Top plate of a welded pedestal that holds a hydraulic motor over an auger gearbox, under water.

Datum: centre of the motor's mounting face, Z up.
- Motor: 82.55 pilot, 6 deep; M12 screws at Y ±53.2 that reach 14 below its flange.
- Square tube below, 100 outside, 5 wall, same centre, joined to this plate.
- Two posts carry the pedestal: 15 thick, centred at Y ±62, with pads at Z -14 from X ±20 to ±50. They have M8 threads at X ±41 and 6 mm dowels at X -28.
- Four M8 cap screws at X ±36, Y ±36 run down to the gearbox. The motor's flange covers their heads.
- Torque: 142 N·m about Z, 285 about Y.
- The pedestal must come off and return to the same place.
- 60 a year.

Three sets of screws meet in this plate, so their heads set its form. The long gearbox screws lie under the motor, and their 8 mm heads sink into counterbores 9 deep. With 15 mm of S235, 6 mm stays under them, and the motor's M12 screws get 14 mm of thread. Their holes stand over the tube's wall and weld, so drill and tap run on 3 mm into both, which leaves 2 mm of the wall there.

The plate is 116 × 140. It overhangs the tube on both sides to reach the posts. There its underside is cut back 1 mm to form clean lands, which start 4 mm outside the tube to miss the weld.

It is laser cut, welded to the tube, then machined: pilot, threads, reamed dowel holes and lands share the datum of the gearbox's seat below. Two dowel holes bring the pedestal back to its place. The motor's 142 N·m about Z closes through the tube into the gearbox. The posts hold the 285 N·m about Y: with 82 mm between the screws, it pulls 1.7 kN on each of two, a tenth of an M8's preload.

The model, in FreeCAD:

```python
"""Motor seat."""

import FreeCAD as App
import Part
from FreeCAD import Vector

SIDES = (-1, 1)  # right, left
CLEAR = {3: 3.4, 4: 4.5, 5: 5.5, 6: 6.6, 8: 9, 10: 11, 12: 13.5, 16: 17}
PEDESTAL = 100
SEAT_PLATE_T = 15
TIE = 36
PEDESTAL_POST_Y = 62
PEDESTAL_POST_T = 15
PEDESTAL_LAND = 1
PEDESTAL_SCREW_X = 41
DOWEL_X = -28
DOWEL_D = 6
ORBIT_BOLTS = 106.4
ORBIT_SEAT = 82.6


def block(x, y, z):
    return Part.makeBox(x[1] - x[0], y[1] - y[0], z[1] - z[0], Vector(x[0], y[0], z[0]))


def hole(x, y, radius, depth=SEAT_PLATE_T + 1):
    return Part.makeCylinder(radius, depth + 1, Vector(x, y, -depth))


TIES = [(x, y) for x in (-TIE, TIE) for y in (-TIE, TIE)]
TIE_SINK = 9
LAND_FROM = PEDESTAL_POST_Y - (PEDESTAL_POST_T + 1) / 2
PEDESTAL_SCREWS = [(end * PEDESTAL_SCREW_X, side * PEDESTAL_POST_Y) for side in SIDES for end in SIDES]
DOWELS = [(DOWEL_X, side * PEDESTAL_POST_Y) for side in SIDES]

width, length = PEDESTAL + 16, PEDESTAL + 40
seat = block((-width / 2, width / 2), (-length / 2, length / 2), (-SEAT_PLATE_T, 0))
corners = [e for e in seat.Edges if e.BoundBox.ZLength > SEAT_PLATE_T / 2]
seat = seat.makeFillet(10, corners)

holes = [hole(0, 0, ORBIT_SEAT / 2)]
holes += [hole(0, side * ORBIT_BOLTS / 2, 6) for side in SIDES]
holes += [hole(x, y, CLEAR[8] / 2) for x, y in PEDESTAL_SCREWS + TIES]
holes += [hole(x, y, DOWEL_D / 2) for x, y in DOWELS]
seat = seat.cut(holes)
seat = seat.cut([hole(x, y, 7, TIE_SINK) for x, y in TIES])

for side in SIDES:  # the lands that lie on the posts
    seat = seat.cut(block((-PEDESTAL, PEDESTAL), sorted((side * LAND_FROM, side * PEDESTAL)), (-SEAT_PLATE_T - 1, PEDESTAL_LAND - SEAT_PLATE_T)))

result = seat
Part.show(result)
```
